Lower half of a lit hoop that spins round a toy quadcopter at 600 rpm. Datum: hoop centre, on the seam; axle along x.

- Axle: 4 mm steel sleeves reaching x 55.0 and -53.6, then plastic tangs 3.5 wide and 2.2 thick to ±60.2. They pass on up to 0.055 N m.
- Upper half: screws 1.2 x 5 enter from above at (±50.2, ±32.9) and (±50.5, ±4.2), tips 4 below the seam. It has 0.6 mm barbs outside the rim at all four quarters, and inside it at ±y.
- LED strip, 4 wide, stands at radius 62.25; lamps face outward to 63.0. Light must show through.
- Two 0.5 mm leads run on the seam from the sleeves out to the strip, at y 3.8 in the +x hub and y -3.8 in the -x hub.
- While turning, clear four rotor discs, 43 across, at x ±25, y ±25, 16.5 above the axle.
- Fits within 145 mm.
- Hits walls and floors; keep it light.
- 100,000 a year, mould without slides.

Natural polypropylene lets the light through, survives knocks and fills 0.7 mm walls, so the rim can be a thin channel. It also lets the six loop latches be short.

The rotor tips reach √(56.9² + 16.5²) = 59.2 mm from the centre. An inner radius of 60.8 leaves 1.6 mm, and the outer radius of 64.1 just encloses strip and lamps.

Each end has a hollow hub. Its half bore is made for 3.92 mm, so the screws draw it onto the 4 mm sleeve. Two ribs then hold the tang's flats and take the torque, so the drive does not depend on friction.

Honeycomb webs, 1 mm high, brace the hubs to the rim with little weight. Twelve ribs inside the channel back the strip between its lamps. The eight bosses are 2.9 across with 0.95 pilots right through. Everything draws straight off the seam, loop windows included. Inside the hubs the steel leaves toward the seam. Bosses that widen toward the seam would be undercut there by 0.03 mm a side, and a rim wall that leans from radius 60.94 at depth to 60.8 at the seam, where it closes the hub's end, by 0.14 mm. So both tapers are turned round in there: the four hub bosses are 2.9 across at the seam and 2.97 where they meet the hub's outer wall, and the rim's wall is at radius 60.8 at the seam and 60.76 at that outer wall. Outside the hub the bosses' tips narrow the other way, to 2.8.

The part in FreeCAD (millimetres):

```python
"""Hoop bottom."""

import math
import FreeCAD as App
import Part
from FreeCAD import Vector

THIN = 0.7
DRAFT = 0.6
PILOT_D = 0.95
BOSS_D = 2.9
LOOP_W, LOOP_T, LOOP_GAP, LOOP_ROOT, LOOP_DROP = 4.8, 1.1, 0.12, 2.3, 3.5
WINDOW_W, WINDOW_DROP = 2.4, 2.3
HOOP_OUT, HOOP_IN, HOOP_H, HOOP_SLOPE_OUT, HOOP_SLOPE_IN = 64.1, 60.8, 4.3, 0.65, 0.2
HUB_X, HUB_W, HUB_H, HUB_FLAT, HUB_EDGE = 46.4, 12.8, 4.2, 4, 1.6
HUB_VENTS, HUB_VENT_Y, HUB_VENT = (54.3, 57, 59.7), 4.3, (1.5, 2.5)
HUB_SLOTS = ((48.5, 5), (50.4, 3.2))        # place, length
HUB_RIBS = (55.65, 58.35)
HUB_LEAD_Y = 3.8
HUB_SCREW = (50.5, 4.2)
RIM_SCREW = (50.2, 32.9)
CELL_SIDE, CELL_AT, CELL_TURN, WEB_T, WEB_H = 4.35, (53.1, 14.2), -10, 0.75, 1
STRIP_R = 62.25
STRIP_W = 4
LEDS = 12
SLEEVE_D = 4
SLEEVE_WALL = 0.2
CORE_TANG = 2.2
CORE_SEAT_D = SLEEVE_D - 2 * SLEEVE_WALL - 0.1
HUB_GRIP = 0.08

O, X, Y, Z = Vector(0, 0, 0), Vector(1, 0, 0), Vector(0, 1, 0), Vector(0, 0, 1)


def polar(radius, degrees, centre=(0, 0)):
    return centre[0] + radius * math.cos(math.radians(degrees)), centre[1] + radius * math.sin(math.radians(degrees))


def slope(height, degrees=DRAFT):
    return height * math.tan(math.radians(degrees))


def placement(turn, y, axis):
    """Flips about the axis, moves out to y and turns about z."""
    return App.Placement(O, App.Rotation(Z, turn)) * App.Placement(Vector(0, y, 0), App.Rotation(axis, 180))


CORNERS = ((-1, -1), (1, -1), (1, 1), (-1, 1))
RIM_SCREWS = [(i * RIM_SCREW[0], j * RIM_SCREW[1]) for i, j in CORNERS]
HUB_SCREWS = [(i * HUB_SCREW[0], j * HUB_SCREW[1]) for i, j in CORNERS]
HOOP_LATCHES = [placement(turn, HOOP_OUT, Y) for turn in (0, 90, 180, 270)]
HOOP_LATCHES += [placement(turn, HOOP_IN, X) for turn in (0, 180)]


def polygon(points):
    return Part.Face(Part.makePolygon(points + points[:1]))


def post(d, z0, z1, at=(0, 0), draft=DRAFT):
    """A round boss or core pin, d across at its free end z1 and growing by the draft toward z0."""
    height, base = abs(z1 - z0), Vector(at[0], at[1], min(z0, z1))
    if not draft:
        return Part.makeCylinder(d / 2, height, base)
    root = d / 2 + slope(height, draft)
    if z1 > z0:
        return Part.makeCone(root, d / 2, height, base)
    return Part.makeCone(d / 2, root, height, base)


def rod(d, z0, z1, at=(0, 0)):
    return post(d, z0, z1, at, 0)


def rib(xs, ys, z0, z1, draft=DRAFT):
    """A block that spans xs and ys at its free end z1 and grows by the draft toward z0."""
    wires = []
    for z, grow in ((z0, slope(abs(z1 - z0), draft)), (z1, 0)):
        x0, x1 = min(xs) - grow, max(xs) + grow
        y0, y1 = min(ys) - grow, max(ys) + grow
        wires.append(Part.makePolygon([Vector(x0, y0, z), Vector(x1, y0, z), Vector(x1, y1, z), Vector(x0, y1, z), Vector(x0, y0, z)]))
    return Part.makeLoft(wires, True, True)


def span(width, middle=0):
    return middle - width / 2, middle + width / 2


def loop_latch(sink, thick=LOOP_T, root=LOOP_ROOT, free=0):
    """A loop that hangs past the seam z = 0, outside the wall y = 0; from free to root its two legs reach sink into that wall."""
    outer, half = LOOP_GAP + thick, LOOP_W / 2
    side = [(-sink, free), (LOOP_GAP - 0.05, free), (LOOP_GAP, -LOOP_DROP + 0.4), (LOOP_GAP + 0.25, -LOOP_DROP), (outer - 0.04, -LOOP_DROP),
            (outer, 0), (outer - 0.03, root - 0.7), (outer - 0.7, root), (-sink, root)]
    made = polygon([Vector(-LOOP_W, y, z) for y, z in side]).extrude(Vector(2 * LOOP_W, 0, 0))

    outline = [(-half + 0.06, -LOOP_DROP), (half - 0.06, -LOOP_DROP), (half, 0), (half - 0.04, root + 1), (-half + 0.04, root + 1), (-half, 0)]
    front = polygon([Vector(x, -3, z) for x, z in outline]).extrude(Vector(0, 6, 0))
    front = front.makeFillet(1, [e for e in front.Edges if abs(e.CenterOfMass.z + LOOP_DROP) < 1e-4 and e.BoundBox.YLength > 1])
    edge, flare = WINDOW_W / 2, slope(WINDOW_DROP + root + 1, 3)
    window = [(-edge, -WINDOW_DROP), (edge, -WINDOW_DROP), (edge + flare, root + 1), (-edge - flare, root + 1)]
    front = front.cut(polygon([Vector(x, -3, z) for x, z in window]).extrude(Vector(0, 6, 0)))
    return made.common(front)


def band(inset=0):
    """Half of the band, or with an inset the channel for the LED strip."""
    top = 1 - inset / HOOP_H
    section = [(HOOP_IN + inset, 0), (HOOP_OUT - inset, 0), (HOOP_OUT - inset - HOOP_SLOPE_OUT * top, HOOP_H - inset), (HOOP_IN + inset + HOOP_SLOPE_IN * top, HOOP_H - inset)]
    made = polygon([Vector(x, 0, z) for x, z in section]).revolve(O, Z, 360)
    if not inset:
        made = made.makeFillet(0.6, [e for e in made.Edges if abs(e.CenterOfMass.z - HOOP_H) < 1e-4])
    return made


def hub(inset=0):
    """Half of the hub on +x, or with an inset the room in it."""
    half, high, flat = HUB_W / 2 - inset, HUB_H - inset, HUB_FLAT / 2 - inset / 4
    start = HUB_X + inset
    # the side arcs leave the flat top tangentially and end on the seam
    width = half - flat
    radius = (width ** 2 + high ** 2) / (2 * high)
    angle = math.atan2(high, width)
    mid_y, mid_z = flat + radius * math.sin(angle), high - radius + radius * math.cos(angle)
    low_l, low_r = Vector(start, -half, 0), Vector(start, half, 0)
    top_l, top_r = Vector(start, -flat, high), Vector(start, flat, high)
    profile = Part.Wire([
        Part.LineSegment(low_l, low_r).toShape(),
        Part.Arc(low_r, Vector(start, mid_y, mid_z), top_r).toShape(),
        Part.LineSegment(top_r, top_l).toShape(),
        Part.Arc(top_l, Vector(start, -mid_y, mid_z), low_l).toShape(),
    ])
    made = Part.Face(profile).extrude(Vector(HOOP_OUT - HUB_X, 0, 0))
    made = made.makeFillet(HUB_EDGE - inset, [e for e in made.Edges if abs(e.CenterOfMass.x - start) < 1e-4 and e.CenterOfMass.z > 0.01])
    if inset:       # the rim's wall, which closes the room, draws toward the seam
        return made.common(post(2 * (HOOP_IN - 0.06), -1, HOOP_H + 1))
    return made.common(post(2 * (HOOP_IN + 0.45), HOOP_H + 1, -1))


def slot(x, y, z, length, width):
    """The outline of a slot along y."""
    r, h = width / 2, (length - width) / 2
    a, b = Vector(x + r, y - h, z), Vector(x + r, y + h, z)
    c, d = Vector(x - r, y + h, z), Vector(x - r, y - h, z)
    return Part.Wire([
        Part.LineSegment(a, b).toShape(),
        Part.Arc(b, Vector(x, y + h + r, z), c).toShape(),
        Part.LineSegment(c, d).toShape(),
        Part.Arc(d, Vector(x, y - h - r, z), a).toShape(),
    ])


def vent(x, y, length, width, depth):
    """A slot that narrows by 3 degrees on its way down from above the hub."""
    top, shrink = HUB_H + 0.3, 2 * slope(depth, 3)
    return Part.makeLoft([slot(x, y, top, length, width), slot(x, y, top - depth, length - shrink, width - shrink)], True, True)


def hub_vents():
    made = [vent(x, k * HUB_VENT_Y, HUB_VENT[1] + 0.2, HUB_VENT[0] + 0.2, HUB_H - 1) for x in HUB_VENTS for k in (-1, 1)]
    made += [vent(x, 0, length, 1.1, 1.7) for x, length in HUB_SLOTS]
    return made


def hexagon(flat, centre, z, height):
    """A hexagonal prism, flat from its centre to each side."""
    corners = [polar(flat / math.cos(math.pi / 6), CELL_TURN + 60 * k, centre) for k in range(6)]
    return polygon([Vector(x, y, z) for x, y in corners]).extrude(Vector(0, 0, height))


def honeycomb():
    """The web on the +y side of the hub on +x."""
    pitch = CELL_SIDE * math.sqrt(3)
    cells = [polar(k * pitch, 90 + CELL_TURN, CELL_AT) for k in (-1, 0, 1, 2)]
    cells += [polar(pitch, CELL_TURN - 30, cell) for cell in cells]
    outer = [hexagon((pitch + WEB_T) / 2, cell, 0, WEB_H) for cell in cells]
    made = outer[0].multiFuse(outer[1:]).removeSplitter()
    made = made.cut([hexagon((pitch - WEB_T) / 2, cell, -1, WEB_H + 2) for cell in cells])
    made = made.common(Part.makeCylinder(HOOP_IN + 0.4, WEB_H + 2, Vector(0, 0, -1)))
    return made.common(Part.makeBox(HOOP_OUT, RIM_SCREW[1] - HUB_W / 2, WEB_H + 2, Vector(0, HUB_W / 2 - 0.55, -1)))


def hoop_half():
    """What both halves share: band, hubs with their vents and axle seats, and honeycomb."""
    web = honeycomb()
    end = hub().multiFuse([web, web.mirror(O, Y)])
    end = end.cut(hub(THIN + 0.1))
    # seats of the core's tang
    room = hub(0.3)
    end = end.multiFuse([rib(span(1, x), span(5.4), HUB_H, 0).common(room) for x in HUB_RIBS])
    end = end.cut(rib((HUB_RIBS[0] - 1, HOOP_IN - 0.3), span(CORE_SEAT_D + 0.1), -1, CORE_TANG / 2, 0))
    end = end.cut(Part.makeCylinder((SLEEVE_D - HUB_GRIP) / 2, HUB_RIBS[0] - HUB_X, Vector(HUB_X - 1, 0, 0), X))       # the screws draw this onto the sleeve
    end = end.cut(hub_vents())

    half = band().cut(band(THIN))
    half = half.multiFuse([end, end.rotated(O, Z, 180)])
    notch = rib((HOOP_IN - 1, HOOP_IN + THIN + 0.3), span(1.2, HUB_LEAD_Y), -1, 0.6, 3)     # lead notch
    half = half.cut([notch, notch.rotated(O, Z, 180)])
    # ribs behind the strip
    low = rib((HOOP_IN + 0.5, STRIP_R - 0.08), span(THIN), HOOP_H - 0.5, 0.8, 1)
    high = rib((HOOP_IN + 0.6, HOOP_OUT - 0.8), span(THIN), HOOP_H - 0.5, STRIP_W / 2 + 0.03, 1)
    return half.multiFuse([s.rotated(O, Z, k * 360 / LEDS) for k in range(LEDS) for s in (low, high)])


def make_hoop_bottom():
    bottom = hoop_half().mirror(O, Z)
    bosses = [post(BOSS_D, 0, -HUB_H - 0.3, at) for at in RIM_SCREWS] + [post(BOSS_D - 0.1, 0, -HUB_H - 0.3, at) for at in HUB_SCREWS]
    room = hub(0.3)
    for axis in (X, Y):      # inside the hubs, the bosses draw toward the seam
        bosses += [post(BOSS_D, HUB_H, 0, (HUB_SCREW[0], k * HUB_SCREW[1])).common(room).rotated(O, axis, 180) for k in (-1, 1)]
    bottom = bottom.multiFuse(bosses)
    bottom = bottom.cut([rod(PILOT_D, -HOOP_H - 1, 0, at) for at in RIM_SCREWS + HUB_SCREWS])
    latch = loop_latch(0.55)
    bottom = bottom.multiFuse([latch.transformed(place.toMatrix()) for place in HOOP_LATCHES])
    return bottom.removeSplitter()


result = make_hoop_bottom()
Part.show(result)
```
